- Trailing arm that presses a hub-motor wheel to the floor. Sizes are from its pivot axis, which runs across the robot.
- Pivot: two flanged bushes for a 14 H7 seat, flanges 20 across, one from each side.
- Axle: 116 behind, 23 above; 17 mm round with flats 15 apart, top and bottom, 32.75 long. The wheel must come out downward.
- Spring seat: 28.6 across, 158 behind, standing 45 above, held by an M6 screw from above.
- Droop buffer: M6 stud, 18 long, 73 behind; its base faces down at 11.8 above. The rise ends against a rubber stop 105 behind, its tip 58 above.
- A fixed bridge lies 35 above, from 22 behind forward; a floor plate lies 15 below, open for 26 before and behind the axle.
- Travel: 5° down, 6.5° up.
- Loads: 320 N up and 153 N thrust at the tyre, 44 outboard of the arm's middle; 13 N m motor torque on the axle.
- 3,000 a year; damp floors.

The wheel has to drop out, so the axle sits in a slot that opens downward. The slot is 17.1 wide and 14.5 deep, so the 15 mm flats stand 0.5 proud and a cap on four M5 screws clamps them. That matters: 13 N m on flats only 8 mm wide means forces of at least 1.6 kN near their edges, and a loose fit would hammer out.

I mill the arm from 6061-T6 flat bar, 31.75 x 57.15. The bar's width stays as supplied. It gives the axle its full clamping length and sets the bushes about 21 mm apart, against the wheel's offset.

The nose is cut down to 30 above the pivot to swing under the bridge, and the belly is raised for the buffer. Between them the arm is 18 mm high. The twist there, 320 N x 44 mm = 14 N m, causes about 6 MPa. Threads in tail and belly take the spring seat and buffer.

The part in CadQuery (millimetres):

```python
"""Wheel carrier. A trailing arm, with its origin on the pivot: its nose passes under the bridge, the axle is clamped under it, and the spring stands on its tail."""

import math
import cadquery as cq

PLATE = 4.76
TAP_DRILL = {3: 2.5, 4: 3.3, 5: 4.2, 6: 5, 8: 6.8}
DRILL_POINT = 140
LEAD_IN = 0.5
CHASSIS_Z = 42
CHASSIS_TOP = CHASSIS_Z + PLATE
END_THREAD = {5: (15, 18), 6: (15, 19), 8: (18, 23)}  # depths of thread and drill in blind holes
TYRE_D = 170
AXLE_Z = TYRE_D / 2
AXLE_FLATS = 15
PIVOT_Y = 116
PIVOT_Z = 62
DROOP = 5
BAR_W, CARRIER_H, UNDER_PIVOT, CARRIER_TAIL, CARRIER_NOSE = 31.75, 57.15, 12, -174, 12  # places on the carrier are from its pivot
CARRIER_TOP, CARRIER_HEEL, NOSE_STEP, NOSE_TOP = CARRIER_H - UNDER_PIVOT, -14, -30, 30
CLAMP_GAP = 0.5
CLAMP_ROOM = 50
CLAMP_SCREW_X = 8
CLAMP_SCREW_Y = 14
SLOT_W = 17.1
SLOT_ROOF = AXLE_Z + AXLE_FLATS / 2 - PIVOT_Z
CLAMP_FACE = SLOT_ROOF - AXLE_FLATS + CLAMP_GAP
BUFFER_TIP_D = 16.8
BUFFER_H = 20
BUFFER_Y = -73
STUD_THREAD = (20, 24)
BELLY = CHASSIS_TOP + BUFFER_H + (BUFFER_TIP_D / 2 - 1 - BUFFER_Y) * math.tan(math.radians(DROOP)) - PIVOT_Z
SPRING_Y = -158
BUSH_D = 14
BUSH_WALL = 1


def corners(x, y):
    return [(-x, -y), (-x, y), (x, -y), (x, y)]


CLAMP_SCREWS = corners(CLAMP_SCREW_X, CLAMP_SCREW_Y)


def end_thread(size, depths=None):
    """A blind tapped hole that goes down from z = 0, with its lead-in and the drill's point."""
    thread, depth = depths or END_THREAD[size]
    core = TAP_DRILL[size] / 2
    point = core / math.tan(math.radians(DRILL_POINT / 2))
    return (
        cq.Workplane("XZ")
        .polyline([(0, 0), (size / 2 + LEAD_IN, 0), (size / 2, -LEAD_IN), (size / 2, -thread), (core, -thread), (core, -depth), (0, -depth - point)])
        .close()
        .revolve(360, (0, 0), (0, 1))
    )


def upward(hole):
    """Turns a hole over, to go up from z = 0."""
    return hole.rotate((0, 0, 0), (1, 0, 0), 180)


axle, clamp_end = -PIVOT_Y, CLAMP_ROOM / 2 - PIVOT_Y
CARRIER_CLAMP_SCREWS = [(x, axle + y) for x, y in CLAMP_SCREWS]

carrier = (
    cq.Workplane("YZ")
    .polyline([(CARRIER_TAIL, CLAMP_FACE), (clamp_end, CLAMP_FACE), (clamp_end, BELLY), (CARRIER_HEEL, BELLY), (CARRIER_HEEL, -UNDER_PIVOT), (CARRIER_NOSE, -UNDER_PIVOT),
               (CARRIER_NOSE, NOSE_TOP), (NOSE_STEP, NOSE_TOP), (NOSE_STEP, CARRIER_TOP), (CARRIER_TAIL, CARRIER_TOP)])
    .close()
    .extrude(BAR_W / 2, both=True)
)

# the axle's upper flat bears on its roof
slot = cq.Workplane("XY", origin=(0, axle, SLOT_ROOF - AXLE_FLATS)).box(BAR_W, SLOT_W, AXLE_FLATS, centered=(True, True, False))
carrier = (
    carrier.cut(slot)
    .edges("|X")
    .edges(cq.selectors.BoxSelector((-BAR_W, axle - SLOT_W, CLAMP_FACE - 1), (BAR_W, axle + SLOT_W, CLAMP_FACE + 1)))
    .chamfer(LEAD_IN)
)

# H7 for the bushes
carrier = carrier.cut(cq.Workplane("YZ").circle(BUSH_D / 2).extrude(BAR_W, both=True))
carrier = carrier.faces("<X or >X").edges("%CIRCLE").chamfer(BUSH_WALL)

for x, y in CARRIER_CLAMP_SCREWS:
    carrier = carrier.cut(upward(end_thread(5)).translate((x, y, CLAMP_FACE)))
carrier = carrier.cut(upward(end_thread(6, STUD_THREAD)).translate((0, BUFFER_Y, BELLY)))
carrier = carrier.cut(end_thread(6).translate((0, SPRING_Y, CARRIER_TOP)))

result = carrier
```
